The plate closes a welded stand and carries a robot's base. Datum: its centre, x to the front.

- Below: four 120 mm square legs centred at (±365, ±365), and beams flush with their outer faces, all welded to it.
- Above: the base stands on four pads, each from 100 to 328 mm in x and 252 to 328 mm in y, in every quadrant. They need one common plane after welding.
- The base is held by M20 screws of class 8.8 at (±205, ±290) and (±290, ±290), and located by 12 mm dowels at (247.5, 290) and (−247.5, −290).
- A bracket takes two M12 at (−392, −362) and (−330, −362). A hose guide with an M12 stud sits on the rear edge at y = −200.
- Loads: 7.5 kN·m tipping, 15 kN·m twist at the end stop.
- 300 a year.

Flatness after welding and strong threads decide this plate. It is S235, 850 mm square to meet the legs' outer faces, and plasma-cut from 30 mm stock.

Welding pulls it out of flat, so only the four places under the pads are milled, 2 mm deep, in one set-up on the finished stand. Each seat is 3 mm larger than its pad all round.

That leaves 28 mm of thread for the M20 screws. Such a screw breaks at 245 mm² × 830 MPa = 203 kN, while the threads hold roughly π × 20 × 28 × 0.75 × 216 MPa = 285 kN. A 20 mm plate would leave 18 mm and 183 kN, and would strip first.

The dowel holes are reamed 21 mm deep and stay blind, so a dowel can't fall through. A 240 mm opening in the middle, where nothing bears, saves 11 kg. The outer edges are broken 1 mm.

The part in OpenSCAD (millimetres):

```openscad
// Top plate.

$fn = 96;
eps = 0.01;

PEDESTAL_W = 850;
EDGE_BREAK = 1;  // where a hand meets the machined edge of a casting or of a plasma-cut plate
DRILL_POINT = 0.18;  // of the drill, in diameters

function corners(u, v) = [[u, v], [-u, v], [-u, -v], [u, -v]];

TUBE_CORNER = 10;
TOP_T = 30;
TOP_OPENING = 240;
// seats for the base's four pads, milled in one plane after welding
PAD_SEAT = 2;
PAD_PLAY = 3;
PAD_SEAT_CORNER = 10;
PAD_FROM = [100, 252];
PAD_TO = 328;
FORK_SCREW = 12;
FORK_SCREWS = [[-392, -362], [-330, -362]];
BASE_BOLT = 20;
BASE_BOLT_SPOTS = concat(corners(290, 290), corners(205, 290));
BASE_DOWEL = 12;
BASE_DOWEL_DEPTH = 21;
BASE_DOWEL_SPOTS = [[247.5, 290], [-247.5, -290]];
HOSE_GUIDE = 12;
HOSE_GUIDE_PITCH = 1.75;
HOSE_GUIDE_DEPTH = 24;
HOSE_GUIDE_DRILL = 10.3;
HOSE_GUIDE_Y = -200;

// A blind hole down from z = 0, with the drill's point below its depth
module drilled(d, depth) {
    rotate_extrude()
        polygon([[0, eps], [d / 2, eps], [d / 2, -depth], [0, -depth - DRILL_POINT * d]]);
}

module tapped(d, depth, drill, pitch) {
    translate([0, 0, -depth])
        cylinder(d = d, h = depth + eps);
    drilled(drill, depth + 3 * pitch);
}

module through(d, spots) {
    for (spot = spots)
        translate([spot[0], spot[1], -eps])
            cylinder(d = d, h = TOP_T + 2 * eps);
}

module top_blank() {
    h = PEDESTAL_W / 2 - TUBE_CORNER;
    difference() {
        hull()
            for (spot = corners(h, h))
                translate(spot) {
                    cylinder(r = TUBE_CORNER - EDGE_BREAK, h = TOP_T);
                    translate([0, 0, EDGE_BREAK])
                        cylinder(r = TUBE_CORNER, h = TOP_T - 2 * EDGE_BREAK);
                }
        translate([0, 0, -eps])
            cylinder(d = TOP_OPENING, h = TOP_T + 2 * eps, $fn = 288);
    }
}

module pad_seat() {
    low = PAD_FROM - [PAD_PLAY, PAD_PLAY];
    high = [PAD_TO + PAD_PLAY, PAD_TO + PAD_PLAY];
    translate([0, 0, TOP_T - PAD_SEAT])
        linear_extrude(PAD_SEAT + eps)
            offset(r = PAD_SEAT_CORNER)
                offset(delta = -PAD_SEAT_CORNER)
                    translate(low)
                        square(high - low);
}

difference() {
    top_blank();

    for (a = [0, 1], b = [0, 1])
        mirror([a, 0, 0])
            mirror([0, b, 0])
                pad_seat();

    through(BASE_BOLT, BASE_BOLT_SPOTS);
    through(FORK_SCREW, FORK_SCREWS);

    translate([-PEDESTAL_W / 2, HOSE_GUIDE_Y, TOP_T / 2])
        rotate([0, -90, 0])
            tapped(HOSE_GUIDE, HOSE_GUIDE_DEPTH, HOSE_GUIDE_DRILL, HOSE_GUIDE_PITCH);

    for (spot = BASE_DOWEL_SPOTS)
        translate([spot[0], spot[1], TOP_T - PAD_SEAT])
            drilled(BASE_DOWEL, BASE_DOWEL_DEPTH);
}
```
